- Closes the underside of a gimbal's pan arm, where a slip ring and its fine leads turn with the arm.
- Datum: pan axis; x forward.
- The arm is a 53 mm barrel with a beam 20 mm wide running backward. Its chamber is 49 mm across and opens into a 15 mm channel in the beam.
- M2.5 threads in the arm's underside at y = ±22.5.
- From x = −30 backward a slide fills the channel and must stay free to move.
- Carries nothing. It must not short a chafed lead.
- Dust and vibration; taken off to reach the slip ring. 40 a year.

Since the cover carries no load and lies next to live leads, I want an insulator that stays flat: phenolic laminate, 2 mm thick, routed from sheet. A metal cover would need lining.

The outline follows the arm, a 53 mm disc with a 20 mm tongue, blended by 7 mm radii that a router can follow. The tongue stops at x = −30, where the slide begins, so the slide never rubs on it. When the slide is drawn back, part of the channel behind the cover lies open; I accept that, as the leads there run about 15 mm above the opening.

Two 2.8 mm holes match the arm's threads. Two screws are enough for a plate this light, and they make the slip ring quick to reach.

The part in build123d (millimetres):

```python
"""Pan cover."""

from math import hypot
from build123d import *

CLEAR = {2.5: 2.8, 3: 3.3, 4: 4.4}
SHEET = 2  # thickness of the phenolic laminate
BARREL_D = 53
MILL_R = 5
PAN_BEAM_W = 20
SLIDE_FRONT = -30
LOBE_R = 22.5
PAN_COVER_SCREWS = [(0, LOBE_R), (0, -LOBE_R)]


def holes(points, d):
    """Round holes in the open sketch."""
    with Locations(*points):
        Circle(d / 2, mode=Mode.SUBTRACT)


def at_radius(vertices, r):
    return [v for v in vertices if abs(hypot(v.X, v.Y) - r) < 0.01]


def keyhole(width, length, turn):
    """A barrel's circle with a straight beam, blended in."""
    with BuildSketch() as outline:
        Circle(BARREL_D / 2)
        with Locations(Rot(0, 0, turn)):
            Rectangle(length, width, align=(Align.MIN, Align.CENTER))
        fillet(at_radius(outline.vertices(), BARREL_D / 2), 1.4 * MILL_R)
    return outline.sketch


with BuildPart() as cover:
    with BuildSketch():
        add(keyhole(PAN_BEAM_W, -SLIDE_FRONT, 180))
        holes(PAN_COVER_SCREWS, CLEAR[2.5])
    extrude(amount=SHEET)

result = cover.part
```
